- Warm air from a fanless transformer, which loses about 1,230 W, leaves through this part. It bridges the gap between two sloping vent lips under the lid and keeps fingers and dropped objects off the coils.
- Datum: middle of the lid's flat underside, which carries the part. The lid lifts off with it.
- Lips: 440 mm wide; they end 84.3 mm to the front and rear of the middle, 43 mm below the lid.
- Corner baffles: upright plates 87.5 mm to the front and rear, from 223 mm left and right of the middle outwards.
- Core clamps: tops 95 mm below the lid.
- Free area: at least 340 cm².
- Indoors, air up to 40 °C outside.
- 400 a year.

Both outlets should reach the coils only through narrow openings, with at least 340 cm² free. The grille is 1.5 mm DC01, punched on a turret because one slot tool can repeat the whole pattern, then folded, spot-welded to the lid and powder coated together with it, since powder would keep the weld current out.

It is a hat 456 mm long and 45 mm deep, which brings its slotted face level with the ends of the lips. The 17 mm flanges give room for spot welds to the lid. The end walls are 168 mm wide and stop 3.5 mm short of the corner baffles.

There are 156 slots of 30 × 8 mm. Each opens 226 mm², so together they give 353 cm², and 8 mm is too narrow for a finger.

Along front and rear, 12 mm rims turn down. They stiffen the slotted face and hang 12 mm below the ends of the lips, with a 4 mm gap that lets the lid come off freely.

The part in CadQuery (millimetres):

```python
"""Vent grille."""

import cadquery as cq

SKIN_T = 1.5  # lid, covers, baffles and grille; every fold has an inside radius of its sheet's thickness
RELIEF = 5  # width of the notch at each end of a rim, and of the sheet left between it and the end wall's outer face
GRILLE_X, GRILLE_Y, GRILLE_H = 228, 80, 45  # hangs under the lid, level with the ends of the lips
GRILLE_END_Y, GRILLE_FLANGE, GRILLE_RIM = 84, 17, 12
GRILLE_SLOT, GRILLE_PITCH, GRILLE_COUNT = (30, 8), (11, 34), (39, 4)


def strip(plane, points, t, reach):
    """Bent sheet, reaching both ways from the plane: one face follows the points, and the metal lies to their left."""
    near = [cq.Vector(p) for p in points]
    ways = [(b - a).normalized() for a, b in zip(near, near[1:])]
    lefts = [cq.Vector(-w.y, w.x) for w in ways]
    far = [p + (m + n) * (t / (1 + m.dot(n))) for p, m, n in zip(near, lefts[:1] + lefts, lefts + lefts[-1:])]
    section = cq.Workplane(plane).polyline(near + far[::-1]).close()
    sheet = section.extrude(reach, both=True)
    for k in range(1, len(near) - 1):
        inside, outside = (far[k], near[k]) if ways[k - 1].cross(ways[k]).z > 0 else (near[k], far[k])
        for corner, radius in ((inside, t), (outside, 2 * t)):
            middle = section.plane.toWorldCoords(corner).toTuple()
            sheet = sheet.edges(cq.selectors.NearestToPointSelector(middle)).fillet(radius)
    return sheet


def make_vent_grille():
    """Bridges the two lips, so that both vents lead to the coils through its slots only. Origin in the middle of the slotted face's underside, 45 below the lid's."""
    x, y, top = GRILLE_X, GRILLE_Y - SKIN_T, GRILLE_H - SKIN_T
    grille = strip("XZ", [(-x - GRILLE_FLANGE, top), (-x, top), (-x, 0), (x, 0), (x, top), (x + GRILLE_FLANGE, top)], SKIN_T, GRILLE_END_Y)
    # room for the rims and their reliefs
    room = (
        cq.Workplane("XY")
        .rarray(1, GRILLE_END_Y + GRILLE_Y - RELIEF, 1, 2)
        .rect(2 * (x - RELIEF), GRILLE_END_Y - GRILLE_Y + RELIEF)
        .extrude(SKIN_T)
    )
    rims = strip("YZ", [(-y, SKIN_T - GRILLE_RIM), (-y, 0), (y, 0), (y, SKIN_T - GRILLE_RIM)], SKIN_T, x - 2 * RELIEF)
    slots = cq.Workplane("XY").rarray(*GRILLE_PITCH, *GRILLE_COUNT).slot2D(*GRILLE_SLOT, 90).extrude(SKIN_T)
    return grille.cut(room).union(rims).cut(slots)


result = make_vent_grille()
```
